Design the stub axle that carries and turns one upper front wheel of a rover. Two are needed a year. All places are counted outward from the end of the axle tube.

- Bearings: 15 x 24 x 5 from -21 to -16, and 12 x 21 x 5 from 7 to 12. Both are pressed on before the axle goes into its housing.
- Motor: an 8 mm shaft with a flat 3 mm from its axis reaches in from -21 to -9.5.
- Wheel: a nylon hub from 19 to 49, with a 12.2 mm bore and a flat 4.65 mm from the axis. A loose spacer fills the room from bearing to hub.
- Outside the hub come a 3 mm washer and an M8 lock nut 9.2 mm high, which clamp hub, spacer and inner ring together.
- Torque: 2 N m peak, and 6 N m for a moment if the wheel is struck.
- Load at the wheel's middle: 44 N, with shocks.

The bearings go on from opposite ends, so the axle is thickest between them. A 17 mm collar stops the inner one and the end of a 14 mm shank stops the outer one. Both seats are turned in one chucking. Beyond them the axle drops to 11.9 mm, so spacer and wheel slide on easily.

The motor drives through a broached D socket, 12 mm deep, which needs no set screw. Its flat bears on half its width, 2.65 mm, over 11.5 mm. That gives about 74 MPa at the edge for 2 N m and 223 MPa for 6. The second figure is close to what 6061 bears, so I take 7075. The socket's pilot hole runs on, which gives the broach's chips somewhere to go.

A milled flat 4.5 mm from the axis turns the hub. The shoulder for the M8 thread lies at 48, 1 mm inside the hub's face, so the nut clamps the hub and not the axle. The thread ends 1.3 mm past the nut.

The part in CadQuery (millimetres):

```python
"""Short axle."""

import math

import cadquery as cq

hub_w = 30
shaft_d = 8
shaft_flat = 3
motor_z = -26
sleeve_t = 5
bearing_bore = 12
bearing_w = 5
bearing_z = 7
tail_bore = 15
tail_z = motor_z + sleeve_t
bearing_top = bearing_z + bearing_w
collar_d, collar_l, axle_head_d = 17, 2, 14
socket_play, socket_depth, chip_room = 0.06, 12, 44  # the D-shaped socket for the motor's shaft
axle_d, axle_flat, axle_thread, axle_thread_l = 11.9, 4.5, 8, 14.5
relief_d, relief_w = 6.2, 2
short_reach = 34


def turned(points):
    """A turned piece; the points of its closed outline are (radius, z)."""
    return cq.Workplane("XZ").polyline(points).close().revolve(360, (0, 0, 0), (0, 1, 0))


tail_top = tail_z + bearing_w


def axle_shoulder(reach):
    return reach + hub_w / 2 - 1


def axle_outside(reach):
    shoulder, tip = axle_shoulder(reach), axle_shoulder(reach) + axle_thread_l
    return [(axle_thread / 2 - 1, tip), (axle_thread / 2, tip - 1), (axle_thread / 2, shoulder), (axle_d / 2 - 0.5, shoulder), (axle_d / 2, shoulder - 0.5), (axle_d / 2, bearing_top + 0.5), (bearing_bore / 2, bearing_top),
            (bearing_bore / 2, bearing_z), (axle_head_d / 2, bearing_z), (axle_head_d / 2, tail_top + collar_l), (collar_d / 2, tail_top + collar_l), (collar_d / 2, tail_top)]


axle_journal = [(tail_bore / 2, tail_top), (tail_bore / 2, tail_z + 0.3), (tail_bore / 2 - 0.3, tail_z)]
socket_r, socket_flat = (shaft_d + socket_play) / 2, shaft_flat + socket_play / 2
reach = short_reach

shoulder, floor = axle_shoulder(reach), tail_z + chip_room
body = turned([(0, shoulder + axle_thread_l), *axle_outside(reach), *axle_journal, (socket_r + 0.3, tail_z), (shaft_flat, tail_z + socket_r + 0.3 - shaft_flat), (shaft_flat, floor), (0, floor + 0.6 * shaft_flat)])
relief = turned([(relief_d / 2, shoulder), (axle_thread / 2, shoulder), (axle_thread / 2, shoulder + relief_w), (relief_d / 2, shoulder + relief_w)])
flat = cq.Workplane("XY", origin=(axle_flat, 0, reach - hub_w / 2 - 1)).box(axle_d, axle_d, hub_w + 1, centered=(False, True, False))

socket_y = math.sqrt(socket_r**2 - socket_flat**2)
socket = (
    cq.Workplane("XY", origin=(0, 0, tail_z))
    .moveTo(socket_flat, socket_y)
    .threePointArc((-socket_r, 0), (socket_flat, -socket_y))
    .close()
    .extrude(socket_depth)
)

result = body.cut(relief).cut(flat).cut(socket)
```
